- Lets a vacuum valve feel its supply hose: when the hose returns to room pressure, the valve must shut although the lifter behind it is still under vacuum.
- Datum: the valve's axis. The valve disc seals on a 40 mm seat. Over half of the vacuum's opening force must vanish with the hose's vacuum.
- Centre: a 7.94 mm spindle. The disc's boss, 22 mm across, lies on one side and a 15 mm washer on the other, 0.8 mm apart when tight.
- Rim: a 44.5 mm recess, where a ring of 38 mm bore closes to 0.8 mm over a floor of the same bore.
- Travel: 2.5 mm to one side, from flat.
- Up to 400 mbar across it; dusty room air.
- 60 a year.

The travel is small enough for a flat sheet. Between boss and clamp ring there are 8 mm of free rubber; moving 2.5 mm stretches them to 8.4 mm, about 5%. A moulded convolution would need a tool and isn't called for.

So it is a ring cut from 1 mm nitrile sheet, 44 mm across with an 8 mm hole. Both clamps close to 0.8 mm and squeeze it by a fifth, which seals and grips without glue. The outside has 0.25 mm of room all round, so the rim lies flat in its recess.

The working area, π/12 × (38² + 38 × 22 + 22²), is about 720 mm² of the seat's 1,257. When the hose loses its vacuum, over half of the opening force goes and the valve's spring closes it.

The model, in build123d:

```python
"""Diaphragm."""

from functools import cache
from build123d import *

SPINDLE_NECK = 8
DIAPHRAGM_D = 44
DIAPHRAGM_T = 1
ON_BASE = (Align.CENTER, Align.CENTER, Align.MIN)


@cache
def make_diaphragm():
    """It takes 720 of the 1260 mm2 on which the vacuum opens the hover disc."""
    return make_tube(DIAPHRAGM_D, SPINDLE_NECK, DIAPHRAGM_T)


@cache
def make_tube(d, bore, length):
    with BuildPart() as tube:
        Cylinder(d / 2, length, align=ON_BASE)
        Hole(bore / 2, length)
    return tube.part


result = make_diaphragm()
```
